A laser cutting head hangs from a robot on an angled bracket. Something has to join that bracket to the robot's tool flange, and bring the head back to the same place after each change.

- Tool flange: 55 mm across, with a 45 mm H7 recess 3 deep; six M4 threads on a 36 circle, at 30°, 90° and so on; two 4 mm pin holes on a 22 circle: a free one at 30°, and one at 210° with a 10 mm dowel in it, whose top lies 5 below the recess's floor.
- Bracket end: 22 × 34 mm, centred, its long side along the 90° direction. Two M5 threads 20 apart along that side; two 4 mm dowel holes 14 apart across it.
- The bracket stays on this part when the head is changed, so the M4 screws must be reached from the front with the bracket in place.
- Moments at the joint: up to 54 N m bending and 43 N m twisting.
- Weight counts against a 6 kg payload.
- 200 a year.

The two patterns overlap: two of the flange's six threads lie partly under the bracket. I use the other four. Their 7.5 mm counterbores start 0.8 mm beside the 22 mm wide bracket, so a key reaches them with it in place.

The bracket's two M5 screws come from behind, with their heads sunk, and are hidden once the disc is on the robot. Bending along the bracket's long side loads the farther one with at most 54 / 0.027 = 2 kN. Bending across its 22 mm width is worse: both screws then have a lever of 11 mm, and each sees 54 / 0.011 / 2 = 2.5 kN.

A turned disc in 6061 is light and cheap: 64 mm across and 7 thick, with a 45 mm spigot, 0.04 under and 2.5 long, that centres it without reaching the recess's floor.

Two reamed 4 mm holes take the bracket's dowels. If these alone carried the twist, each would see 43 / 0.014 = 3.1 kN. A 5 mm blind hole in the back takes a shouldered diamond pin, which sets only the angle because the spigot already centres.

With the 10 mm dowel at 210°, the disc would also go on half a turn out, and the laser would then point the wrong way: the four screws match, and the pin, which reaches 4.5 mm into the flange, would find the 5 mm left open above the dowel. So I ask the flange's designer for a dowel 14 mm long there, with the extra length toward the disc. Its top then lies 1 mm below the recess's floor, and half a turn out the pin lands on it and holds the disc 3.5 mm off, so that not even the 2.5 mm spigot enters.

The bracket would fit the disc half a turn out too if its two dowels lay evenly about the middle, as its two screws do. So both dowel holes lie 2 mm off the middle, toward 270°, and I ask the bracket's designer to place the bracket's two alike: half a turn out, dowels and holes then lie 4 mm apart, and the bracket can't seat. On that side they also keep clear of the diamond pin's hole.

CAD program (CadQuery, mm):

```python
"""Adapter disc. z is its axis and points away from the robot; the tool flange's face lies at z = 104, and angles count from x."""

import math
import cadquery as cq

CLEARANCE = {3: 3.4, 4: 4.5, 5: 5.5, 6: 6.6, 8: 9, 10: 11}
FIT = 0.04  # off the diameter of every pilot and spigot


def ring(pcd, angles):
    """Places on a bolt circle, at these angles."""
    return [(pcd / 2 * math.cos(math.radians(a)), pcd / 2 * math.sin(math.radians(a))) for a in angles]


FLANGE_FACE = 104
FLANGE_PCD = 36
ADAPTER_FACE, ADAPTER_D = 111, 64
ADAPTER_OUT = [(22, FLANGE_FACE - 2.5), (22.5 - FIT / 2, FLANGE_FACE - 2), (22.5 - FIT / 2, FLANGE_FACE), (ADAPTER_D / 2, FLANGE_FACE), (ADAPTER_D / 2, ADAPTER_FACE - 0.5), (ADAPTER_D / 2 - 0.5, ADAPTER_FACE)]
ADAPTER_BACK = ADAPTER_OUT[0][1]
ROOT_SPOTS = [(0, -10), (0, 10)]
HEAD_DOWEL, DOWEL_DEPTH = (4, 10), 5
DIAMOND_SHANK = 5  # it stands in a blind hole, and the other piece covers its shoulder
PIN_PCD, PIN_ANGLES = 22, (210, 30)
ROOT_PINS = [(-7, -2), (7, -2)]  # off the middle, so that the bracket can't seat half a turn out

top = cq.Workplane("XY", origin=(0, 0, ADAPTER_FACE))
bottom = cq.Workplane(cq.Plane(origin=(0, 0, ADAPTER_BACK), xDir=(1, 0, 0), normal=(0, 0, -1)))

adapter = (
    cq.Workplane("XZ")
    .polyline([(0, ADAPTER_BACK), *ADAPTER_OUT, (0, ADAPTER_FACE)])
    .close()
    .revolve(360, (0, 0, 0), (0, 1, 0))
)

# Screws to the flange, sunk from the front, and screws to the root, sunk from the back
adapter = (
    adapter.copyWorkplane(top)
    .pushPoints(ring(FLANGE_PCD, (30, 150, 210, 330)))
    .cboreHole(CLEARANCE[4], 7.5, 4)
)
adapter = adapter.copyWorkplane(bottom).pushPoints(ROOT_SPOTS).cboreHole(CLEARANCE[5], 9, 5)

# Dowel holes, reamed through
adapter = adapter.copyWorkplane(top).pushPoints(ROOT_PINS).hole(HEAD_DOWEL[0])

# The diamond pin's blind hole is drilled deeper than its fit, and ends in the drill's point
r, depth = DIAMOND_SHANK / 2, DOWEL_DEPTH + 0.5
core = r - 0.1
diamond_x, diamond_y = ring(PIN_PCD, [PIN_ANGLES[1]])[0]
diamond_hole = (
    cq.Workplane("XZ")
    .polyline([(0, -1), (r, -1), (r, depth), (core, depth), (core, depth + 1), (0, depth + 1 + 0.36 * core)])
    .close()
    .revolve(360, (0, 0, 0), (0, 1, 0))
    .translate((diamond_x, diamond_y, ADAPTER_BACK))
)

result = adapter.cut(diamond_hole)
```
